At the back of a quadcopter a housing has to cover the end of the deck, hold three aerials and shelter a flat radio aerial of 15 x 6.5 mm, which must be able to send through it. Datum is the line of two 2.4 mm holes in the deck, 21 mm apart, at the deck's top face. The deck ends 6 mm behind that line. Tapping screws of 2.2 mm come up through the holes and end 5.5 mm above the datum. They also hold a bracket against the deck's underside, 2 mm below the datum, which reaches 10 mm behind the line at its top face and 12.5 mm lower down. Side panels stand 35 mm apart until 3 mm ahead of it, 30.8 mm apart at 13 mm behind and 26 mm at 30 mm behind. A cover above ends 13 mm behind and 26.1 mm up.

A lid with a 19.5 x 14.1 mm spigot plugs in 20.9 mm behind and 21.9 mm up, on a slope of 28.3°. The aerials leave 33.2 mm behind and 14.1 mm up, tilted 50° from vertical and 8.6 mm apart; the outer stems are 3 mm thick, the middle one 3.8 mm. Expect knocks in landing. Volume: 1,500 a year.

The radio aerial rules out metal, and knocks ask for a tough plastic, so I mould it in PC-ABS. The side panels already close the flanks. The housing can therefore be a bent wall, open at the front and the forward part of the sides, which pulls out of its mould toward the rear. It keeps 0.25 mm from the panels.

The roof is 1.8 to 1.9 mm thick and the floor about 2.2 mm. Two webs prop the rear wall beneath the lid. The window for the spigot is 19.6 x 14.2 mm.

A foot 1.4 mm thick lies on the deck with two bosses, 6 mm high, over its holes. Their 1.8 mm pilots take tapping screws from below. These pilots stand square to the mould's pull, so two core pins on a slide from below have to form them.

The aerial ports, 3.2, 4 and 3.2 mm, have raised collars on a common bezel. They lie 40° off the mould's pull, so drilling them afterwards in a jig saves an angled slide.

The part in FreeCAD (millimetres):

```python
"""Tail housing. Without its ports it is the moulding, before they are drilled.

The brief's datum, the line of the two deck holes at the deck's top face, lies at y = 82, z = 26; +y points to the rear and +z up.
"""

import math
import FreeCAD as App
import Part
from FreeCAD import Vector

PLATE_T = 2
ARM_T = 6
BELLY_Z = 16
ARM_Z = BELLY_Z + PLATE_T
MID_Z = ARM_Z + ARM_T
DECK_Z = MID_Z + PLATE_T
TAIL_SCREW_X = 10.5
TAIL_FOOT_Y = 82
TAPPER_PILOT = 1.8
SHELL_X = 17.5
SHELL_RIM = [(SHELL_X, -160), (SHELL_X, 79), (15.4, 95), (13, 112), (12.9, 160)]  # inner edge in plan
TAIL_OUTSIDE = [(94, 52, 0), (95.2, 51.98, 0), (110.6, 43.7, 0), (112.3, 43.6, 0.5), (118.5, 36.2, 1.2), (117, 34.2, 1), (90, 24.2, 2), (88.2, 24.1, 0)]
TAIL_INSIDE = [(88.1, DECK_Z, 0), (77, DECK_Z, 0), (77, 27.4, 0), (92.8, 27.6, 1), (115, 35.7, 0.4), (111, 41.3, 0.5), (94, 50.6, 0)]
TAIL_BOSS = (5.4, 32)  # width and top of the screw bosses
TAIL_WEB = [(12, 99, 0), (SHELL_X, 99, 0), (SHELL_X, 117, 0), (11.2, 117, 0)]  # in plan; props the wall under the lid
TAIL_PLAY = 0.25
LID_AT = (102.9, 47.85)
LID_SLOPE = 28.3
LID_SKIRT = (19.6, 14.2, 4.6)
AERIAL_AT, AERIAL_SLOPE = (115.2, 40.1), 50
AERIALS = [(-8.6, 3.2, 6.2), (0, 4, 7.4), (8.6, 3.2, 6.2)]  # x, bore, collar
BEZEL, COLLAR_H = (25, 8.8, 0.3), 1  # round the three ports
SIDES = (1, -1)


def rounded(points):
    """A face through corners (x, y, radius)."""
    corners = []
    for before, (x, y, r), after in zip([points[-1], *points], points, [*points[1:], points[0]]):
        p = Vector(x, y, 0)
        if r:
            a = (Vector(before[0], before[1], 0) - p).normalize()
            b = (Vector(after[0], after[1], 0) - p).normalize()
            half = a.getAngle(b) / 2
            middle = (a + b).normalize()
            corners.append((p + a * (r / math.tan(half)), p + middle * (r / math.sin(half) - r), p + b * (r / math.tan(half))))
        else:
            corners.append((p,))
    edges = []
    for corner, following in zip(corners, [*corners[1:], corners[0]]):
        if len(corner) > 1:
            edges.append(Part.Arc(*corner).toShape())
        edges.append(Part.LineSegment(corner[-1], following[0]).toShape())
    return Part.Face(Part.Wire(edges))


def both_sides(half):
    """An outline from its half at +x."""
    return [*half, *[(-x, y, r) for x, y, r in reversed(half) if x]]


def moved(points, dx, dy, flip=1):
    return [(flip * (x + dx), y + dy, r) for x, y, r in points]


def pairs(x, *ys):
    return [(side * x, y) for y in ys for side in SIDES]


def across(points):
    """A solid from an outline in y and z, over the whole width of the shell."""
    place = App.Placement(Vector(-SHELL_X, 0, 0), App.Rotation(Vector(1, 1, 1), 120))
    return rounded(points).transformed(place.toMatrix()).extrude(Vector(2 * SHELL_X, 0, 0))


def slot(length, width, z):
    """The outline of a slot along x."""
    r = width / 2
    x = length / 2 - r
    return Part.Wire([
        Part.LineSegment(Vector(-x, -r, z), Vector(x, -r, z)).toShape(),
        Part.Arc(Vector(x, -r, z), Vector(x + r, 0, z), Vector(x, r, z)).toShape(),
        Part.LineSegment(Vector(x, r, z), Vector(-x, r, z)).toShape(),
        Part.Arc(Vector(-x, r, z), Vector(-x - r, 0, z), Vector(-x, -r, z)).toShape(),
    ])


LID_PLACE = App.Placement(Vector(0, *LID_AT), App.Rotation(Vector(1, 0, 0), -LID_SLOPE))
AERIAL_PLACE = App.Placement(Vector(0, *AERIAL_AT), App.Rotation(Vector(1, 0, 0), -AERIAL_SLOPE))


def tail_plan():
    return both_sides([(SHELL_X - TAIL_PLAY + 0.05, 74, 0), *[(x - TAIL_PLAY, y, 0) for x, y in SHELL_RIM[1:4]], (SHELL_RIM[3][0] - TAIL_PLAY - 0.15, 120, 0)])


ports = True

tail = across([*TAIL_OUTSIDE, *TAIL_INSIDE])
outside = across(TAIL_OUTSIDE)
for side in SIDES:
    web = rounded(moved(TAIL_WEB, 0, 0, side)).extrude(Vector(0, 0, 60))
    tail = tail.fuse(web.common(outside))
tail = tail.removeSplitter()
tail = tail.common(rounded(tail_plan()).extrude(Vector(0, 0, 60)))

# screw bosses, growing towards the rear
wide, top = TAIL_BOSS
boss_y = TAIL_FOOT_Y - wide / 2
for x, z in pairs(TAIL_SCREW_X, DECK_Z + 1):
    ends = []
    for y, grow in [(boss_y, 0), (boss_y + 28, 28 * math.tan(math.radians(0.6)))]:
        w = (wide - 0.4) / 2 + grow
        low, high = z - grow, top + grow
        ends.append(Part.makePolygon([Vector(x - w, y, low), Vector(x + w, y, low), Vector(x + w, y, high), Vector(x - w, y, high), Vector(x - w, y, low)]))
    tail = tail.fuse(Part.makeLoft(ends, True, True))
tail = tail.removeSplitter()
tail = tail.cut(across([(89, 20, 0), (90, 24.2, 0), (117, 34.2, 0), (120, 20, 0)]))

lid = Part.makeBox(LID_SKIRT[0], LID_SKIRT[1], 6, Vector(-LID_SKIRT[0] / 2, -LID_SKIRT[1] / 2, -3))
tail = tail.cut(lid.transformed(LID_PLACE.toMatrix()))

bezel_h = BEZEL[2] + 0.1
bezel = Part.makeLoft([slot(BEZEL[0], BEZEL[1], -0.1), slot(BEZEL[0] - 2 * bezel_h, BEZEL[1] - 2 * bezel_h, BEZEL[2])], True, True)
tail = tail.fuse(bezel.transformed(AERIAL_PLACE.toMatrix())).removeSplitter()
for x, bore, collar in AERIALS:
    cone = Part.makeCone(collar / 2 + BEZEL[2], collar / 2 + BEZEL[2] - COLLAR_H, COLLAR_H, Vector(x, 0, 0))
    tail = tail.fuse(cone.transformed(AERIAL_PLACE.toMatrix())).removeSplitter()
    if ports:
        port = Part.makeCylinder(bore / 2, 7, Vector(x, 0, -3.5))
        tail = tail.cut(port.transformed(AERIAL_PLACE.toMatrix()))

for x, y in pairs(TAIL_SCREW_X, TAIL_FOOT_Y):
    tail = tail.cut(Part.makeCylinder(TAPPER_PILOT / 2, 10, Vector(x, y, top + 1), Vector(0, 0, -1)))

result = tail.removeSplitter()
Part.show(result)
```
